Design a cover for a drone's tilting motor head. It moves with the head and gives it a smooth front in cruise, when the motor points forward.

Datum is the tilt axis, with y forward and z up while the motor is upright. The motor is 67 mm across, centred at y = -15, and stands on a 4 mm plate whose underside is at z = 15. That plate has two M3 threads at x = ±12.5, y = 20, for 6 mm screws from below. Its side cheeks reach x = ±34 and down to z = -8. On the axis an 8 mm pin head stands 2 mm out at the right; at the left two 5.7 mm screw heads stand out 7 mm ahead of and behind the axis.

The fixed frame, 51 mm wide at most, lies below the plate and runs aft. There the boom's fixed fairing begins at y = -56, 50 mm wide and from z = -26 to 17. The head swings from 5 degrees back to 90 forward around the frame, with leads looping beneath. The motor is cooled by air and must stay open at the top. 400 a year.

The fixed frame has to leave the cover as the head swings, so this is a tub with most of its floor and lower rear cut away. The opening is 68.8 mm wide, from the rear to y = 15 and up to z = 19.4. That clears the cheeks by 0.4 mm a side and gives the frame and leads their way out.

The tub is 76 mm wide and 84 mm long, from z = -18 to 30. It leaves 3.4 mm around the motor for air and is open at the top. The rear is nearly a half circle around the motor, the front corners have 22 mm radii and the lower edge 13 mm. With the head 5 degrees back, the rear stays 1.3 mm clear of the boom's fairing.

Two 8.8 mm bosses rise from the remaining floor to the plate. Their bores leave 2.5 mm under each screw head, so a 6 mm screw uses 3.5 mm of thread. Side holes let the pin and the hub screws go in with the cover on. With 1.1 mm walls and no load but air, sintered PA12 does the job.

CAD program (FreeCAD, mm):

```python
"""Cowl."""

import FreeCAD as App
import Part
from FreeCAD import Vector

M3_CLEAR = 3.4
MOUNT_PLATE = 4
POD_WALL = 1.1
SCREW_SEAT = 2.5
TILT_LEAD = 15
CRADLE_GAP = 15
CHEEK_X = 28
CHEEK = 6
DISC_PITCH = 14
COWL, COWL_FRONT, COWL_ZS, COWL_SCREWS = 76, 31, (-18, 30), ((12.5, 20), (-12.5, 20))
SIDES = (1, -1)

CRADLE_HALF = CHEEK_X + CHEEK
PIN_HEAD = (8, 2)


def cowl_body(inset):
    rear = -TILT_LEAD - COWL / 2
    z = COWL_ZS[0] + inset
    front_r = 22 - inset
    rear_r = COWL / 2 - 1 - inset
    front_x = COWL / 2 - inset - front_r
    rear_x = COWL / 2 - inset - rear_r
    front_y = COWL_FRONT - inset - front_r
    rear_y = rear + inset + rear_r
    up = Vector(0, 0, 1)
    arcs = [
        Part.makeCircle(front_r, Vector(front_x, front_y, z), up, 0, 90),
        Part.makeCircle(front_r, Vector(-front_x, front_y, z), up, 90, 180),
        Part.makeCircle(rear_r, Vector(-rear_x, rear_y, z), up, 180, 270),
        Part.makeCircle(rear_r, Vector(rear_x, rear_y, z), up, 270, 360),
    ]
    plan = []
    for arc, following in zip(arcs, arcs[1:] + arcs[:1]):
        plan += [arc, Part.makeLine(arc.Vertexes[-1].Point, following.Vertexes[0].Point)]
    solid = Part.Face(Part.Wire(plan)).extrude(Vector(0, 0, COWL_ZS[1] - COWL_ZS[0]))
    bottom = [e for e in solid.Edges if e.CenterOfMass.z < z + 0.01]
    return solid.makeFillet(13 - inset, bottom)


core = cowl_body(POD_WALL / 2)
bosses = [
    Part.makeCylinder(4.4, CRADLE_GAP - COWL_ZS[0], Vector(x, y, COWL_ZS[0])).common(core)
    for x, y in COWL_SCREWS
]
cowl = cowl_body(0).cut(cowl_body(POD_WALL))
cowl = cowl.multiFuse(bosses).removeSplitter()

for x, y in COWL_SCREWS:
    start = Vector(x, y, COWL_ZS[0] - 1)
    cowl = cowl.cut(Part.makeCylinder(3.2, CRADLE_GAP - SCREW_SEAT - start.z, start))
    cowl = cowl.cut(Part.makeCylinder(M3_CLEAR / 2, CRADLE_GAP + 1 - start.z, start))

swing = Part.makeBox(
    2 * (CRADLE_HALF + 0.4),
    75,
    CRADLE_GAP + MOUNT_PLATE + 0.4 + 20,
    Vector(-CRADLE_HALF - 0.4, -60, -20),
)
cowl = cowl.cut(swing)  # the frame swings through here

cowl = cowl.cut(Part.makeCylinder((PIN_HEAD[0] + 1) / 2, 50, Vector(0, 0, 0), Vector(1, 0, 0)))
for side in SIDES:
    cowl = cowl.cut(Part.makeCylinder(7 / 2, 50, Vector(0, side * DISC_PITCH / 2, 0), Vector(-1, 0, 0)))

result = cowl.removeSplitter()
Part.show(result)
```
